On the left of a sport motorcycle, this plate stays on the frame while a carrier with the footpeg is moved between settings on it. Datum is the lower M8 frame bolt. The upper one is at (-52.5, 61) mm and sits plumb above it when fitted, with +x towards the rear. In its first setting the carrier's two M8 screws are at (-16, 70) and (16, 41), reaching 10 mm past the carrier's flat back, and the footpeg's axis is at (84, 96.5). The rider needs at least four settings over 15 mm or more fore and aft. The peg takes 900 N, 78 mm out from the frame, which puts about 2 kN sideways on each carrier screw. It sees rain and salt; 600 are needed a year, and thickness is limited to 12 mm.

Milled 6061-T6 plate, 10 mm thick, gives the carrier screws 10 mm of thread, 1.25 diameters, with their ends flush at the back. Tapped holes are used because a screw in a hole can bear the 2 kN if the clamped joint slips.

There are five settings, so two clusters of five M8 holes. They lie on a 7.5 mm checkerboard: the nearest holes are 10.6 mm apart, with 2.6 mm of metal between, where a full 7.5 mm grid would make them overlap. Measured with the frame bolts plumb, the settings span 22 mm fore and aft and 11 mm in height. Lobes of 9.5 mm radius keep 5.5 mm of metal outside the end threads, narrowing to 2.5 mm at the chamfered outer face.

The frame ears are 21 mm wide, with 17 mm counterbores 5 mm deep for the bolt heads. A 4 mm web fills the notch between the two arms. The plate is anodised against salt.

The model, in FreeCAD:

```python
"""Left base."""

import math
from itertools import pairwise
import FreeCAD as App
import Part
from FreeCAD import Vector

LEFT = 1
M8_CLEAR = 8.5
BEVEL = 3
RUN_OUT, RUN_OUT_R, OVERCUT = 0.5, 2, 0.3  # what is left of a wide chamfer at a boss, its blend there, its run past the edge
BASE_T, WEB_T, WEB_BLEND_R = 10, 4, 3.5
EARS, EAR_R = [(0, 0), (-52.5, 61)], 10.5  # M8 frame bolts; fitted, one is plumb above the other
EAR_BORE_D, EAR_BORE_DEPTH = 17, 5
CARRIER_BOLTS = [(-16, 70), (16, 41)]  # the carrier's screws, in tapped M8 holes here: what friction doesn't hold, they bear in shear
SETTING_STEP = 7.5
SETTINGS = [(a * SETTING_STEP, b * SETTING_STEP) for a, b in [(0, 0), (1, 1), (2, 2), (2, 0), (3, 1)]]
SETTING_HOLES = [(x + a, y + b) for x, y in CARRIER_BOLTS for a, b in SETTINGS]
LOBE_R = 9.5
BASE_OUTLINE = [(*EARS[0], EAR_R), (56, -7.5, -40), (*SETTING_HOLES[9], LOBE_R), (*SETTING_HOLES[7], LOBE_R), (20.5, 68.5, -6.5),
                (*SETTING_HOLES[4], LOBE_R), (*SETTING_HOLES[2], LOBE_R), (-30, 83.5, -10), (*EARS[1], EAR_R), (-17, 44, -6), (0.5, 28.5, -6)]
WEB_OUTLINE = [(-2, 14, 4), (14, 30, 4), (-12, 57, 4), (-36, 57, 4)]


def touch(circle, heading):
    """The point where a belt with this heading touches the circle."""
    x, y, r = circle
    return Vector(x + r * math.sin(heading), y - r * math.cos(heading), 0)


def outline(circles):
    """The closed belt laid round the circles."""
    headings = []
    for (x0, y0, r0), (x1, y1, r1) in pairwise([*circles, circles[0]]):
        headings.append(math.atan2(y1 - y0, x1 - x0) - math.asin((r1 - r0) / math.hypot(x1 - x0, y1 - y0)))
    belt = []
    for i, circle in enumerate(circles):
        before, after = headings[i - 1], headings[i]
        turn = (after - before) % math.tau
        if circle[2] < 0:
            turn -= math.tau
        start, middle, end = [touch(circle, h) for h in (before, before + turn / 2, after)]
        belt.append(Part.Arc(start, middle, end).toShape())
        belt.append(Part.LineSegment(end, touch(circles[(i + 1) % len(circles)], after)).toShape())
    return Part.Face(Part.Wire(belt))


def blended(shapes, radius, grow=0):
    """The outlines as one, with the corners between them rounded."""
    slabs = [shape.extrude(Vector(0, 0, 1)) for shape in shapes]
    joined = slabs[0].multiFuse(slabs[1:]).removeSplitter()
    bottom = min(joined.Faces, key=lambda face: face.CenterOfMass.z)
    return Part.Face(bottom.OuterWire).makeOffset2D(radius).makeOffset2D(grow - radius)


def bevelled(circles, bosses, height):
    """What the wide chamfer leaves of a plate; it runs out at the bosses."""
    rounds = []
    for x, y, r in bosses:
        disc = Part.Face(Part.Wire(Part.makeCircle(r + BEVEL - RUN_OUT, Vector(x, y, 0))))
        rounds.append(disc.rotated(Vector(x, y, 0), Vector(0, 0, 1), 30))  # keeps the circle's seam inside the plate
    plate = blended([outline(circles), *rounds], RUN_OUT_R, OVERCUT).extrude(Vector(0, 0, height))
    top = max(plate.Faces, key=lambda face: face.CenterOfMass.z)
    return plate.makeChamfer(BEVEL + OVERCUT, top.Edges)


def handed(part, side):
    return part if side == LEFT else part.mirror(Vector(0, 0, 0), Vector(1, 0, 0))


side = LEFT

rib = outline(BASE_OUTLINE).extrude(Vector(0, 0, BASE_T)).common(
    bevelled(BASE_OUTLINE, [(*ear, EAR_R) for ear in EARS], BASE_T)
)
web = blended([outline(BASE_OUTLINE), outline(WEB_OUTLINE)], WEB_BLEND_R).extrude(Vector(0, 0, WEB_T))
base = web.fuse(rib).removeSplitter()

holes = []
for x, y in EARS:
    holes.append(Part.makeCylinder(M8_CLEAR / 2, BASE_T + 2, Vector(x, y, -1)))
    holes.append(Part.makeCylinder(EAR_BORE_D / 2, EAR_BORE_DEPTH + 1, Vector(x, y, BASE_T - EAR_BORE_DEPTH)))
for x, y in SETTING_HOLES:
    holes.append(Part.makeCylinder(8 / 2, BASE_T + 2, Vector(x, y, -1)))
base = base.cut(holes)

result = handed(base, side)
Part.show(result)
```
